We need the intermediate spindle for the roll drive of a robot arm. It takes 3.4 N m at most from a wheel at its lower end to a pinion between its bearings.

Heights from the lower bearing's lower face:
- two bearings 6000, 10 mm bore and 8 wide, at 0 and 34;
- an aluminium pinion with a 12 H7 bore, from 9.5 to 32.5, pressed on from above; its belt pulls up to 320 N;
- below, a 2.5 mm shim, then the wheel's 10 mm bore from −2.5 to −13, with a 3 x 3 x 10 key, held by a washer and an M4 screw.

It must run true and stay tight at 65 °C. Yearly need: 3,000.

Stress does not size this spindle. Torsion in the 10 mm end, less its keyway and thread, is 3,400 / 173 = 20 MPa, and the belt bends the 12 mm part by 160 × 17 / 169 = 16 MPa. The bearings and the fits set the diameters.

It is turned from C45, 54.5 mm long, and ground on all four seats. The journals are 10.005 mm for a light press in the bearings. The wheel's seat is 9.98, so that it slides on. The pinion's seat is 12.05, a heavy press, because aluminium grows more than steel as it warms and would otherwise loosen.

A 14 mm collar between lower bearing and pinion locates both. The pinion's seat runs on to 34 and its end stops the upper bearing. The lower end has an open keyway 1.8 deep and an M4 thread, and stops 0.5 mm inside the wheel, so the screw pulls the wheel tight.

The inner corners on both sides of the collar and under the upper bearing each have a relief groove in the seat, 1 mm wide and 0.2 mm deep. Without it a grinding wheel leaves a radius there, which can hold the pinion or a bearing off its shoulder: a bearing 6000 clears only 0.3 mm, and a square-edged pinion bore nothing. The groove under the collar leaves 9.6 mm to carry the wheel's torque, at 3,400 / 174 = 20 MPa, no more than in the keyed end.

The part in CadQuery (millimetres):

```python
"""Spindle, upright from its lower end at z = 0; the lower bearing's lower face is at z = 12.5.

WHEEL_Z, BEARING_Z, SPINDLE_Z and the stages' z count from a level 1.5 above that face.
"""

import cadquery as cq

FIT = 0.04  # a pilot under its bore; the wheel's seat takes half of it
PITCH = {3: 0.5, 4: 0.7, 5: 0.8, 6: 1.0, 8: 1.25, 10: 1.5}
END_GAP = 0.5
ROLL_1_Z = -8.5
ROLL_2_Z = 9.5
RIM_T = 1
BELT_PLAY = 0.5
WHEEL_Z = ROLL_1_Z - BELT_PLAY
WHEEL_HUB_H = 5.5
BEARING_BORE = 10
BEARING_W = 8
SHOULDER_D = 14
BEARING_Z = (-1.5, 32.5)
PINION_BORE = 12
PINION_PRESS = 0.05
SPINDLE_RELIEF = (1, 0.2)  # the grinding reliefs' width, and their depth below the finished seats
SPINDLE_Z = WHEEL_Z - WHEEL_HUB_H + END_GAP
# DIN 6885: how deep in the shaft, and its middle from the spindle's end
KEY_SIDE, KEY_LENGTH, KEY_DEPTH, KEY_AT = 3, 10, 1.8, 4.6
THREAD_DEPTH = {3: 7, 4: 9.5, 5: 10.5, 10: 18.5}


def tap_drill_depth(m):
    return THREAD_DEPTH[m] + 2 * PITCH[m]


JOURNAL_D = BEARING_BORE + 0.005
WHEEL_SEAT_D = BEARING_BORE - FIT / 2
PINION_SEAT_D = PINION_BORE + PINION_PRESS

wheel_seat_end = BEARING_Z[0] - SPINDLE_Z
collar = wheel_seat_end + BEARING_W
low = ROLL_2_Z - BELT_PLAY - RIM_T - SPINDLE_Z
high = BEARING_Z[1] - SPINDLE_Z
end = high + BEARING_W

journal, seat, shoulder, c = JOURNAL_D / 2, PINION_SEAT_D / 2, SHOULDER_D / 2, 0.3
width, depth = SPINDLE_RELIEF
neck, root = journal - depth, seat - depth  # the reliefs' floors, rounded into the shoulders

spindle = (
    cq.Workplane("XZ")
    .moveTo(0, 0)
    .lineTo(journal - c, 0)
    .lineTo(journal, c)
    .lineTo(journal, collar - width)
    .lineTo(neck, collar - width)
    .lineTo(neck, collar - depth)
    .tangentArcPoint((neck + depth, collar), relative=False)
    .lineTo(shoulder, collar)
    .lineTo(shoulder, low)
    .lineTo(root + depth, low)
    .tangentArcPoint((root, low + depth), relative=False)
    .lineTo(root, low + width)
    .lineTo(seat, low + width)
    .lineTo(seat, high - c)
    .lineTo(seat - c, high)
    .lineTo(neck + depth, high)
    .tangentArcPoint((neck, high + depth), relative=False)
    .lineTo(neck, high + width)
    .lineTo(journal, high + width)
    .lineTo(journal, end - c)
    .lineTo(journal - c, end)
    .lineTo(0, end)
    .close()
    .revolve(360, (0, 0, 0), (0, 1, 0))
)

wheel_seat = (
    cq.Workplane("XY")
    .circle(SHOULDER_D / 2)
    .circle(WHEEL_SEAT_D / 2)
    .extrude(wheel_seat_end)
)
keyway = (
    cq.Workplane("YZ")
    .workplane(offset=BEARING_BORE / 2 - KEY_DEPTH)
    .slot2D(2 * KEY_AT + KEY_LENGTH + KEY_SIDE, KEY_SIDE, 90)
    .extrude(KEY_SIDE)
)
thread = cq.Workplane("XY").circle(4 / 2).extrude(THREAD_DEPTH[4])
tap_drill = cq.Workplane("XY").circle((4 - PITCH[4]) / 2).extrude(tap_drill_depth(4))

result = spindle.cut(wheel_seat).cut(keyway).cut(thread).cut(tap_drill)
```
